Every hinge of a vacuum positioning stage runs in needle bearings that are laid into open half seats. This part shuts a bearing in, and 480 are needed a year.

- Bearing: 15 mm outside diameter, 12 mm long. It must be gripped by 0.01 to 0.02 mm; looseness would show in the stage's repeatability.
- Block below: 28 mm wide and 10 mm thick, split at the bearing's axis, with M3 threads 11 mm each side of it. Its half seat varies by some hundredths from block to block.
- Load: 1.5 kN away from the block in normal work, 5.25 kN in a rare overload.
- Room: 13 mm above the axis, because a neighbouring joint swings past.
- Vacuum to 10⁻⁹ mbar, bake-out at 120 °C.

The grip is finer than the spread between blocks, so each cap is matched to one block. The seat is reamed as a whole 14.98 mm hole. The split face is skimmed last, to the gauged seat of its own block, and the two stay together. Cap and block then meet metal to metal, and the screws' torque cannot change the grip.

I mill it from 7075, 28 x 10 mm like the block. The back is an arch 11.5 mm high, which leaves 4 mm over the bearing. As a plain beam between the screws, with the load spread over the bearing's 15 mm, that crown sees 1500 × 3.63 / 26.7 = 204 MPa in normal work. The overload would take such a beam past yield. The clamped ends should keep the stress well below that, which a pull test must confirm.

Flat notches 6 mm above the split seat the M3 heads.

The part in build123d (millimetres):

```python
"""Bearing cap. Seats on its block, metal to metal, round a needle bearing: on pillow blocks, gimbal rings and forks alike. Skimmed to its own block's gauged seat."""

from build123d import *

LEAD_IN = 0.4
METRIC = {
    2: (0.4, 2.4, 4.4, 3.8, 1.5),
    2.5: (0.45, 2.9, 6, 4.5, 2),
    3: (0.5, 3.4, 6, 5.5, 2.5),
    4: (0.7, 4.5, 8, 7, 3),
    5: (0.8, 5.5, 9, 8.5, 4),
    6: (1, 6.6, 11, 10, 5),
    8: (1.25, 9, 15, 13, 6),
}
NEEDLE_D = 15
CHEEK_T = 10
CHEEK_W = 28
CAP_SCREW_X = 11
CAP_SEAT_Z = 6
CAP_H = 11.5
CAP_NOTCH_W = 6
SEAT_NIP = 0.02  # a seat is so much smaller than its bearing, with the cap tight on its block
PIVOT_H = 18  # height of the cut that clears each notch, from its floor to well past the arch
SEAT_D = NEEDLE_D - SEAT_NIP
SIDES = (-1, 1)
CENTRED_UP, CENTRED_DOWN = (Align.CENTER, Align.CENTER, Align.MIN), (Align.CENTER, Align.CENTER, Align.MAX)
ALONG_Y = Rot(-90, 0, 0)
CAP_SCREWS = [Pos(side * CAP_SCREW_X, 0, 0) for side in SIDES]


def within(*levels):
    """Every place of each pattern inside every place of the one before."""
    places = [Location()]
    for level in levels:
        places = [outer * inner for outer in places for inner in (level if isinstance(level, list) else [level])]
    return places


def drilled(d, depth):
    Cylinder(d / 2, depth, align=CENTRED_DOWN, mode=Mode.SUBTRACT)


def lead_in(d):
    Cone(d / 2, d / 2 + LEAD_IN, LEAD_IN, align=CENTRED_DOWN, mode=Mode.SUBTRACT)


def reamed(d, depth, blind=False):
    """H7 with a lead-in; a blind one is drilled deeper than the reamer goes."""
    drilled(d, depth)
    lead_in(d)
    if blind:
        drilled(d - 0.2, depth + 1)


def screw_hole(size, depth, sunk=0):
    """Clearance under the face that the head bears on, and `sunk` of counterbore over it."""
    drilled(METRIC[size][1], depth)
    if sunk:
        Cylinder(METRIC[size][2] / 2, sunk, align=CENTRED_UP, mode=Mode.SUBTRACT)


def head_notches(x, z, width):
    """Flat seats for two screw heads in a sloping top, open to both ends."""
    with BuildSketch(Plane.XY.offset(z)) as notches:
        with Locations(*[(side * (x + width), 0) for side in SIDES]):
            SlotCenterToCenter(2 * width, width)
    extrude(notches.sketch, PIVOT_H, mode=Mode.SUBTRACT)


half = CHEEK_W / 2
with BuildPart() as part:
    with BuildSketch(Plane.XZ):
        with BuildLine():
            Polyline((-half, CAP_SEAT_Z + 1), (-half, 0), (half, 0), (half, CAP_SEAT_Z + 1))
            ThreePointArc((half, CAP_SEAT_Z + 1), (0, CAP_H), (-half, CAP_SEAT_Z + 1))
        make_face()
    extrude(amount=CHEEK_T / 2, both=True)
    with Locations(ALONG_Y * Pos(0, 0, CHEEK_T / 2)):
        reamed(SEAT_D, CHEEK_T)
    head_notches(CAP_SCREW_X, CAP_SEAT_Z, CAP_NOTCH_W)
    with Locations(*within(CAP_SCREWS, Pos(0, 0, CAP_SEAT_Z))):
        screw_hole(3, CAP_SEAT_Z)

result = part.part
```
